- Job: let lamplight out through the left side of a robotic mower's shell, and hold the trim frame round it.
- Datum: x from the drive axle, negative forward; y from the centreline, negative to the left; z up from the ground. Depths are measured from the shell's curved outer surface, which is supplied.
- Trim frame: its window has corners at (-308, -131), (-186, -139), (-193, -148), (-258, -145) and (-292, -140), rounded with radii of 0.6, 0.6, 5, 250 and 20 mm. Its back lies 2.8 mm deep.
- Shell: 2.8 mm thick. The opening that the frame fills has corners at (-328, -124), (-173, -136), (-188, -155), (-262, -152) and (-312, -142), rounded with radii of 0.8, 0.8, 12, 250 and 20 mm.
- The walls of both openings, the frame's and the shell's, stand 0.5 mm outside these corners at z = 160 and lean inward by 0.7° going up.
- The frame is set in from outside the lens; frame and lens then go into the shell together, from inside.
- Sun, rain and hose jets. 100,000 a year.

The lens has to light a window, carry the frame and close the shell's opening, so it is one piece with two levels. A raised window fills the frame with 0.1 mm of glue gap all round. Behind it a flange 1.4 mm thick backs the whole frame and laps more than 3 mm behind the shell's edge. That lap is the bonding face. A hose jet pushes the lens inward and so pulls on the glue, which is why the lap runs all round.

I mould it in green UV-stabilised polycarbonate, which is clear enough for lamps and stays tough enough for knocks; the plain grade yellows and turns brittle in the sun. The window's face stays 0.2 mm under the shell's surface, so that the frame takes the scratches. All side walls lean 0.7° upward for release from the mould, and the flange's front and back follow the shell's curve at 2.9 and 4.3 mm depth, which keeps the glue line even.

The window is hollow from behind. A solid one would be 4.1 mm thick, nearly three times the flange, so it would freeze last and sink or hold voids. The hollow lies 1.8 mm inside the window's outline and reaches up to 2 mm below the shell's surface, which leaves a wall of 1.8 mm. Two places stay thicker. Along the window's upper side the sloping face meets the upright wall at a sharp angle, which leaves about 2.5 mm, and a little more in the rear corner. The pointed front end is a little over 3 mm where its two sides meet. A small sink may still show at both.

The part in build123d (millimetres):

```python
"""Left lens."""

import math
from functools import cache
from build123d import *

STATIONS = [
    (-414, 14, 114, 132, 60, 12, 9), (-412, 32, 114, 139, 50, 12, 9), (-408, 52, 114, 145, 35, 12, 9),
    (-402, 72, 114, 151, 22, 12, 9), (-394, 92, 114, 158, 12, 12, 10), (-381, 116, 114, 169, 5, 12, 11),
    (-363, 141, 114, 182, 0, 11, 12), (-338, 165, 116, 198, 0, 10, 14), (-303, 184, 120, 215, 0, 9, 16),
    (-268, 193, 127, 228, 0, 8, 18), (-229, 197, 134, 239, 0, 8, 19), (-188, 196, 142, 247, 0, 7, 19),
    (-163, 190, 147, 250, 2, 6, 18), (-144, 178, 153, 252, 10, 5, 15), (-127, 159, 163, 253, 26, 4, 11),
    (-111, 139, 171, 254, 48, 3, 8), (-95, 126, 175, 254, 68, 2.5, 6), (-60, 116, 183, 254, 90, 2.5, 5),
    (-14, 112, 191, 252, 100, 2.5, 5), (40, 109, 201, 248, 100, 2.5, 5), (72, 105, 207, 243, 100, 2, 5),
    (86, 100, 209, 239, 100, 1.5, 5), (96, 90, 211, 231, 100, 1.5, 5), (102, 76, 212, 221, 100, 1.5, 5),
    (104, 62, 213, 216, 100, 1.5, 5)]
ROWS = 44
SLOPING = [(1, 0), (0.99, 0.13), (0.87, 0.38), (0.65, 0.75), (0.38, 0.99), (0, 1.005)]
SQUARE = [(1, 0), (0.985, 0.3), (0.965, 0.68), (0.9, 0.96), (0.55, 0.995), (0, 1.002)]
SHELL_WALL = 2.8
GLUE = 0.1
TRIM_DEPTH = 4.3
LENS_WALL = 1.8  # round and over the hollow behind the window
BEZEL = [(-328, -124, 0.8), (-173, -136, 0.8), (-188, -155, 12), (-262, -152, 250), (-312, -142, 20)]
LENS = [(-308, -131, 0.6), (-186, -139, 0.6), (-193, -148, 5), (-258, -145, 250), (-292, -140, 20)]
TOP = Plane.XY


def tan(degrees):
    return math.tan(math.radians(degrees))


def grown(corners, by):
    """The outline moved outward; its radii follow."""
    points = [Vector(c[0], c[1]) for c in corners]
    hand = math.copysign(1, sum(a.cross(b).Z for a, b in zip(points, points[1:] + points[:1])))
    moved = []
    for k, point in enumerate(points):
        a, b = (point - points[k - 1]).normalized(), (points[(k + 1) % len(points)] - point).normalized()
        point = point + Vector(a.Y + b.Y, -a.X - b.X) * (hand * by / (1 + a.dot(b)))
        radius = corners[k][2] if len(corners[k]) > 2 else 0
        moved.append((point.X, point.Y, radius and max(radius + by * hand * math.copysign(1, a.cross(b).Z), 0.2)))
    return moved


def loop(corners, plane=TOP, height=0):
    points = [plane.from_local_coords((c[0], c[1], height)) for c in corners]
    turns = []
    for k, point in enumerate(points):
        radius = corners[k][2] if len(corners[k]) > 2 else 0
        a, b = (points[k - 1] - point).normalized(), (points[(k + 1) % len(points)] - point).normalized()
        half = math.radians(a.get_angle(b)) / 2
        back, crown = radius / math.tan(half), radius / math.sin(half) - radius
        turns.append((point + a * back, point + (a + b).normalized() * crown, point + b * back) if radius else (point,))
    edges = []
    for turn, following in zip(turns, turns[1:] + turns[:1]):
        if len(turn) == 3:
            edges.append(Edge.make_three_point_arc(*turn))
        if (turn[-1] - following[0]).length > 1e-6:
            edges.append(Edge.make_line(turn[-1], following[0]))
    return Wire(edges)


def prism(corners, start, end, draft=0, plane=TOP):
    """The outline at height start, drawn to height end; it narrows by the draft, or widens if that is negative."""
    if not draft:
        return Solid.extrude(Face(loop(corners, plane, start)), plane.z_dir * (end - start))
    far_end = grown(corners, -abs(end - start) * tan(draft))
    return Solid.make_loft([loop(corners, plane, start), loop(far_end, plane, end)], ruled=True)


def cut(*tools):
    add(list(tools), mode=Mode.SUBTRACT)


def common(a, b):
    return Compound(a.intersect(b).solids())


@cache
def rows():
    """The stations at even steps along the plan, on curves that never overshoot them."""
    steps = [math.hypot(b[0] - a[0], b[1] - a[1]) ** 0.7 for a, b in zip(STATIONS, STATIONS[1:])]
    rates = [[(v - u) / h for u, v in zip(a, b)] for a, b, h in zip(STATIONS, STATIONS[1:], steps)]
    slopes = [rates[0], *([2 * p * q / (p + q) if p * q > 0 else 0 for p, q in zip(a, b)] for a, b in zip(rates, rates[1:])), rates[-1]]
    even = []
    for i in range(ROWS):
        s, k = i * sum(steps) / (ROWS - 1), 0
        while k < len(steps) - 1 and s > steps[k]:
            s, k = s - steps[k], k + 1
        t, h = s / steps[k], steps[k]
        even.append([(1 + 2 * t) * (1 - t) ** 2 * a + t * (1 - t) ** 2 * h * p + t * t * (3 - 2 * t) * b + t * t * (t - 1) * h * q
                     for a, b, p, q in zip(STATIONS[k], STATIONS[k + 1], slopes[k], slopes[k + 1])])
    return even


@cache
def top_skin(out=0, below=0):
    """The solid under the shell's outer face, moved outward by out, and reaching below the rim by so much."""
    net = []
    for x, half, rim, crown, square, _, _ in rows():
        shares = [[u + (v - u) * square / 100 for u, v in zip(a, b)] for a, b in zip(SLOPING, SQUARE)]
        right = [Vector(x, half * u, rim + (crown - rim) * v) for u, v in shares]
        net.append(right + [Vector(p.X, -p.Y, p.Z) for p in right[-2::-1]])
    last, spans, sections = len(net[0]) - 1, len(net[0]) - 3, []
    for i, row in enumerate(net):
        poles = []
        for j, pole in enumerate(row):
            along = net[min(i + 1, ROWS - 1)][j] - net[max(i - 1, 0)][j]
            across = (pole - row[max(j - 1, 0)]).normalized() + (row[j + 1] - pole).normalized() if 0 < j < last else row[min(j + 1, last)] - row[max(j - 1, 0)]
            moved = pole + across.cross(along).normalized() * out
            x = pole.X + math.copysign(1, pole.X) * out if i in (0, ROWS - 1) else moved.X
            poles.append(Vector(x, moved.Y, pole.Z - below if j in (0, last) else moved.Z))
        arch = Edge.make_bspline(poles, [0] * 3 + list(range(spans + 1)) + [spans] * 3, 3)
        sections.append(Wire([arch, Edge.make_line(poles[-1], poles[0])]))
    return Solid.make_loft(sections)


@cache
def make_left_lens():
    with BuildPart() as lens:
        add(common(prism(grown(BEZEL, 4), 150, 220, 0.7), top_skin(-SHELL_WALL - GLUE)))
        add(common(prism(grown(LENS, 0.4), 160, 220, 0.7), top_skin(-0.2)))
        cut(top_skin(-TRIM_DEPTH))
        cut(common(prism(grown(LENS, 0.4 - LENS_WALL), 160, 220, 0.7), top_skin(-0.2 - LENS_WALL)))  # so that the window doesn't sink
    return lens.part


result = make_left_lens()
```
